Halfway along a drone's wing, one rib has to hold the two thin skins to shape. Take the spar's middle plane as x 0, forward positive, and the inside of the flat lower skin as z 0.

The wing's chord here is 291 mm, with its trailing edge at x -202. Inner depth at the spar is 44.7 mm, and the upper cap's top face lies at z 44.1. The spar has a 3 mm web and two caps, 12.1 mm wide and 1.9 mm thick, bonded to the lower and upper skin. The web is slotted from its top edge down to z 29, and the rib is lowered onto it from above. A 3 mm servo lead passes at x -52, z 18, in a paper tube that keeps the foam off it, 14 mm in diameter and centred at x -50, z 18. Foam, poured from the root, must flow past on both sides of the spar.

The neighbouring ribs stand 150 mm away on each side. Air load is 1.1 kPa at 4 g. Make 48 a year, two for each aircraft.

The load is small: 150 × 291 mm of skin at 1.1 kPa is 48 N. Plywood 3 mm thick is enough, and laser cutting gives the aerofoil outline and every slot in one pass.

The rib is halved with the spar web. Its slot is 3.2 mm wide, opens downward and reaches z 29, where the web's own slot begins. It therefore drops straight on and needs no jig. But 0.2 mm of play on 3 mm of plywood still lets it turn by nearly 4°, or 12 mm at its tail, so set it to the web with a square before the glue holds. Notches about 2 mm deep clear the caps, 0.3 mm wider than they are, so that the caps run through unbroken.

A window of 80 × 18 mm behind the spar passes the lead in its tube, with 1 mm to spare above and 3 mm below, and saves weight. Its 8 mm corners leave no sharp notch. Two 12 mm holes, at x -118 and x 46, let the foam through on each side of the spar.

The outline is 0.1 mm inside the skins for glue and ends 16 mm short of the trailing edge.

CAD program (build123d, mm):

```python
"""Mid rib, drawn in the wing's axes: the spar's middle plane is at x 236, and y is the height, with the lower skin's inside at y 20.
The thickness lies evenly about z 0."""

import math
from functools import cache
from build123d import *

BOND = 0.1
PLY_THIN = 3
PLY_THICK = 6
ROOT_Y, TIP_Y = 100, 1530
ROOT_CHORD, TIP_CHORD, TIP_SWEEP = 350, 230, 70
INCIDENCE = 4
FLOOR = 20  # inside of the flat lower skin
FLAT = math.tan(math.radians(INCIDENCE))
UPPER = [(0, 0), (0.24, 0.06), (0.45, 0.106), (0.65, 0.106), (0.86, 0.106), (1, 0.045), (1, 0)]
LOWER = [(0, 0), (0.26, 0.26 * FLAT), (0.52, 0.52 * FLAT), (0.78, 0.78 * FLAT), (0.9, 0.9 * FLAT), (1, 0.04), (1, 0)]
PANEL_GAP = 0.4
LAUNCH_Y, BOOM_Y = 287, 490
HARD_L = 70
RIB_T = 2.28
RIB_OFF = HARD_L / 2 + BOND + RIB_T / 2
RIB_Y = {"launch": LAUNCH_Y - RIB_OFF, "outer launch": LAUNCH_Y + RIB_OFF, "boom": BOOM_Y - RIB_OFF, "outer boom": BOOM_Y + RIB_OFF, "mid": 800, "aileron": 1100}
POUR_HOLES = [(118, 31), (282, 41)]
POUR_D = 12
SPAR_X, SPAR_ROOT, SPAR_TIP, CAP_T, CAP_ROOT, CAP_TIP = 236, 53, 34.9, 1.9, 16, 8
SPAR_FROM, SPAR_TO, SPAR_LAP = ROOT_Y + PANEL_GAP + PLY_THICK, TIP_Y - PLY_THICK, 35
LOOM_X = 186
LOOM_Z = 38


def window(x, y, length, width, radius=0):
    with Locations((x, y)):
        if radius:
            RectangleRounded(length, width, radius, mode=Mode.SUBTRACT)
        else:
            Rectangle(length, width, mode=Mode.SUBTRACT)


def holes(points, diameter):
    with Locations(*points):
        Circle(diameter / 2, mode=Mode.SUBTRACT)


def profile(half, chord, offset=0.0):
    """Control points of one side of an aerofoil, moved outward by offset."""
    points = [Vector(a * chord, h * chord) for a, h in half]
    normals = [Vector(a.Y - b.Y, b.X - a.X).normalized() for a, b in zip(points, points[1:])]
    return [p + (m + n) * (offset / (1 + m.dot(n))) for p, m, n in zip(points, [normals[0], *normals], [*normals, normals[-1]])]


def curves(points):
    return [Edge.make_bezier(*points[:4]), Edge.make_bezier(*points[3:])]


def foil(upper, lower, chord, offset=0.0):
    """The wire round a whole aerofoil; one that is drawn inward is to be cut short of its trailing edge."""
    top, under = profile(upper, chord, offset), [Vector(p.X, -p.Y) for p in profile(lower, chord, offset)]
    if offset <= 0:
        top[0] = under[0] = Vector(-7 * offset, 0)
    return Wire([*curves(top), *curves(under[::-1]), *([Edge.make_line(under[0], top[0])] if offset > 0 else [])])


def trailing(y):
    return TIP_SWEEP * (y - ROOT_Y) / (TIP_Y - ROOT_Y)


def chord_at(y):
    return ROOT_CHORD + (TIP_CHORD - ROOT_CHORD) * (y - ROOT_Y) / (TIP_Y - ROOT_Y)


def spar_depth(y):
    return SPAR_ROOT + (SPAR_TIP - SPAR_ROOT) * (y - ROOT_Y) / (TIP_Y - ROOT_Y)


def rib_outline(y, thickness, aft=None):
    """Draws the inside of the wing at a rib's outer face, ahead of aft."""
    y += thickness / 2
    add(Face(Pos(trailing(y), FLOOR) * Rot(0, 0, INCIDENCE) * foil(UPPER, LOWER, chord_at(y), -BOND)))
    window((aft or trailing(y) + 16) - 200, FLOOR, 400, 200)


def spar_notches(y):
    width = CAP_ROOT + (CAP_TIP - CAP_ROOT) * (y - SPAR_FROM) / (SPAR_TO - SPAR_FROM) + 0.3
    window(SPAR_X, FLOOR, width, 2 * (CAP_T + 2 * BOND))
    window(SPAR_X, FLOOR + spar_depth(y), width, 2 * (CAP_T + BOND))
    window(SPAR_X, FLOOR, PLY_THIN + 2 * BOND, 2 * SPAR_LAP * spar_depth(y) / SPAR_ROOT)


@cache
def make_mid_rib():
    with BuildPart() as part:
        with BuildSketch():
            rib_outline(RIB_Y["mid"], PLY_THIN)
            spar_notches(RIB_Y["mid"])
            window(LOOM_X - 10, LOOM_Z - 1, 80, 18, 8)
            holes(POUR_HOLES, POUR_D)
        extrude(amount=PLY_THIN / 2, both=True)
    return part.part


result = make_mid_rib()
```
